- Softens the blow when a machine slide overruns its limit switch at 125 mm/s with the motor still pushing. Expect up to 10 kN.
- Datum: the steel block's flat front face, 54 wide and 17 high, as z 0. The buffer's face must stand at z 14.
- Two shoulder screws hold it, 20 apart and 8 below the block's top edge. Shoulders are 5 diameter and 4 long; heads 9 diameter and 4 high.
- The striking iron must not reach the screw heads within 5.5 mm of squeeze.
- Room: the bed lies 17 below the block's top edge, a turning screw 6 above it.
- Oil, chips, room temperature. 800 a year.

It must squeeze by several millimetres, recover, and live in oil, so I choose an oil-resistant TPU. At 800 a year a simple two-plate mould is worth having, parted on the buffer's back.

The block is 50 × 16 × 14. It stands level with the steel's top edge and 1 mm off the bed. The screw heads sit in 10 mm pockets and end 8 mm from the back, which leaves 6 mm of squeeze before iron meets steel. The floor under each head is 4.4 thick against a 4 mm shoulder, so the heads nip it by 0.4 mm and it can't rattle.

Three slots, 4 × 9 and 9 deep, are cored from the back. They thin the walls for even cooling and give the material room to bulge. The outside has 1° of draft and the slots 2°, so both leave the mould freely.

The model, in OpenSCAD:

```openscad
// Buffer, with its back on z = 0. It can give 6 mm before the striking iron meets the screw heads.

$fn = 96;

buffer_t = 14;
buffer_w = 50;
buffer_h = 16;
buffer_r = 2;
buffer_taper = 1;
buffer_holes = 20;
buffer_bore = 5.5;
buffer_sink_d = 10;
buffer_nip = 0.4;  // the heads squeeze so much when the screws' shoulders seat on the block
buffer_core = [9, 4];
buffer_core_pitch = 19.5;
buffer_core_deep = 9;
buffer_core_taper = 2;
shoulder_screw_l = 4;  // shoulder length, +0.25 / 0
eps = 0.01;

module block() {
    hull()
        for (x = [-1, 1], y = [-1, 1])
            translate([x * (buffer_w / 2 - buffer_r), y * (buffer_h / 2 - buffer_r), 0])
                cylinder(h = buffer_t, r1 = buffer_r, r2 = buffer_r - buffer_t * tan(buffer_taper));
}

module screw_hole() {
    translate([0, 0, -eps])
        cylinder(h = buffer_t + 2 * eps, d = buffer_bore);
    translate([0, 0, shoulder_screw_l + buffer_nip])
        cylinder(h = buffer_t - shoulder_screw_l - buffer_nip + eps, d = buffer_sink_d);
}

module core() {
    r = buffer_core[1] / 2;
    hull()
        for (y = [-1, 1])
            translate([0, y * (buffer_core[0] / 2 - r), -eps])
                cylinder(h = buffer_core_deep + eps,
                         r1 = r + eps * tan(buffer_core_taper),
                         r2 = r - buffer_core_deep * tan(buffer_core_taper));
}

difference() {
    block();
    for (x = [-1, 1])
        translate([x * buffer_holes / 2, 0, 0])
            screw_hole();
    // cored from the back, for thinner walls and room to bulge
    for (i = [-1:1])
        translate([i * buffer_core_pitch, 0, 0])
            core();
}
```
